Turning a knob by 30 degrees must push two lock pegs 4.7 mm outward through a tray's side wall; a second piece, turned half round, does the same on the other side, so 6,000 a year are needed. From the knob's axis, with z = 0 at the plate that the piece slides on, the pinion has 18 teeth of module 1 and 20 degrees, and a channel guides the piece between y = 10.1 and 17.15 out to x = 55. When locked, it must stay inside a skirt at x = 70 except where the pegs pass, and reach through slots 14 mm wide at y = ±42, whose roofs lie at z 4.15 in a wall from x = 72.7 to 75.5. Each peg holds 10 N upward, the knob gives up to 1 N m to both pieces together if the pegs catch, and the lid has to be drawn down over the last millimetre.

Both pegs have to move as one, so I join them by a bar and drive the bar by a rack, all in one flat piece 4 mm thick. PA6 with 30% glass is tough enough for small teeth, and the shape pulls straight from a mould.

The rack has seven teeth on an arm 6.75 mm deep, with 0.15 mm of play on each side of its channel. The knob's 1 N m puts 1000 / 9 / 2 = 56 N on each rack. At the tip of one tooth, 2.4 mm thick at its root, this gives 56 x 2.25 / (4 x 2.4² / 6) = 33 MPa.

That holds only while both racks share the load. If the lid sits high at one corner, one peg catches alone and its rack takes all 111 N. A tooth then sees 65 MPa. The peg farther from the arm has the longer lever, but once caught on the wall it has only 76.3 - 72.7 = 3.6 mm of stroke left before the knob meets its stop, and arm and bar flex that far under less than 111 N. Their second moments of area are 102.5 and 152.2 mm⁴. Radii of 2 mm in the corners between them stiffen their ends, so the arm bends like 6.5 mm of its free 7 mm, and the bar like 46 mm of its 46.25 mm. With the peg caught by its inner edge, 49.6 mm from the arm's middle, and the arm gripped without play at the channel's end, they give (49.6² x 6.5 / 102.5 + 46³ / (3 x 152.2)) / 6200 = 0.060 mm per newton in moist PA6 with 30% glass. So the peg takes at most 3.6 / 0.060 = 60 N, which bends the arm with 60 x 49.6 / (4 x 6.75² / 6) = 98 MPa, where the moist plastic bears about 115 MPa in tension. Dry, it is stiffer and sees 150 MPa, but bears about 185 MPa. The nearer peg gets no such relief: caught by its outer edge, 34.4 mm from the arm's middle, it gives way by only (34.4² x 6.5 / 102.5 + 31³ / (3 x 152.2)) / 6200 x 111 = 2.5 mm under the full 111 N. These bend the arm with 111 x 34.4 / (4 x 6.75² / 6) = 126 MPa, moist or dry. That is more than the moist plastic bears in tension, but in bending it bears about 180 MPa, and dry about 270 MPa. The material can just stay, but sharp corners between arm and bar, of 0.2 mm radius say, would nearly treble these stresses there. The radii of 2 mm hold the rise to about 1.4 times, which makes 176 MPa moist, from the nearer peg, and 210 MPa dry, from the farther one. Moist, this leaves only 2% in hand, so before the series is moulded, moist samples have to bear the knob's full 1 N m with the nearer peg caught. With the pegs drawn in, the radii begin at x = 62 - 2 - 4.7 = 55.3, so they still clear the channel's end.

The bar is 7.7 mm wide. Its pegs are 12 mm wide, which leaves 1 mm each side in the slots, and reach x = 76.3 when locked, so they bear on all but 0.4 mm of the wall's thickness. A 1.2 mm bevel on the upper edge of each tip slides under the slot's roof and draws the lid down.

The model, in CadQuery:

```python
"""Rack frame."""

from math import pi, radians, tan
import cadquery as cq

TEETH = 18
MODULE = 1
BACKLASH = 0.16
PRESSURE = radians(20)
PITCH_R = TEETH * MODULE / 2
RACK_ROOT = PITCH_R + 1.25 * MODULE
RACK_T = 4
RACK_BACK = 17
BAR_X = (62, 69.7)
PEG_X = 76.3
PEG_Y = 42
PEG_W = 12
CORNER_R = 2

pitch, flare = pi * MODULE, tan(PRESSURE)
half, tip, root = pitch / 4 - BACKLASH / 4, PITCH_R - MODULE, RACK_ROOT
narrow, wide = half - MODULE * flare, half + 1.25 * MODULE * flare

bar = (
    cq.Workplane("XY")
    .moveTo(sum(BAR_X) / 2, 0)
    .rect(BAR_X[1] - BAR_X[0], 2 * PEG_Y)
    .extrude(RACK_T)
)
pegs = (
    cq.Workplane("XY")
    .pushPoints([((BAR_X[0] + PEG_X) / 2, s * PEG_Y) for s in (-1, 1)])
    .rect(PEG_X - BAR_X[0], PEG_W)
    .extrude(RACK_T)
)

outline = [(-10, root)]
for k in range(-3, 4):
    x = (k + 0.5) * pitch
    outline += [(x - wide, root), (x - narrow, tip), (x + narrow, tip), (x + wide, root)]
outline += [(BAR_X[0], root), (BAR_X[0], RACK_BACK), (-10, RACK_BACK)]
rack = cq.Workplane("XY").polyline(outline).close().extrude(RACK_T)

result = (
    bar.union(pegs)
    .union(rack)
    .edges(
        cq.selectors.BoxSelector(
            (BAR_X[0] - 1, RACK_ROOT - 1, 0), (BAR_X[0] + 1, RACK_BACK + 1, RACK_T)
        )
    )
    .fillet(CORNER_R)  # the corners between arm and bar
    .faces(">X")
    .edges(">Z")
    .chamfer(1.2)  # lead-in that draws the lid down
)
```
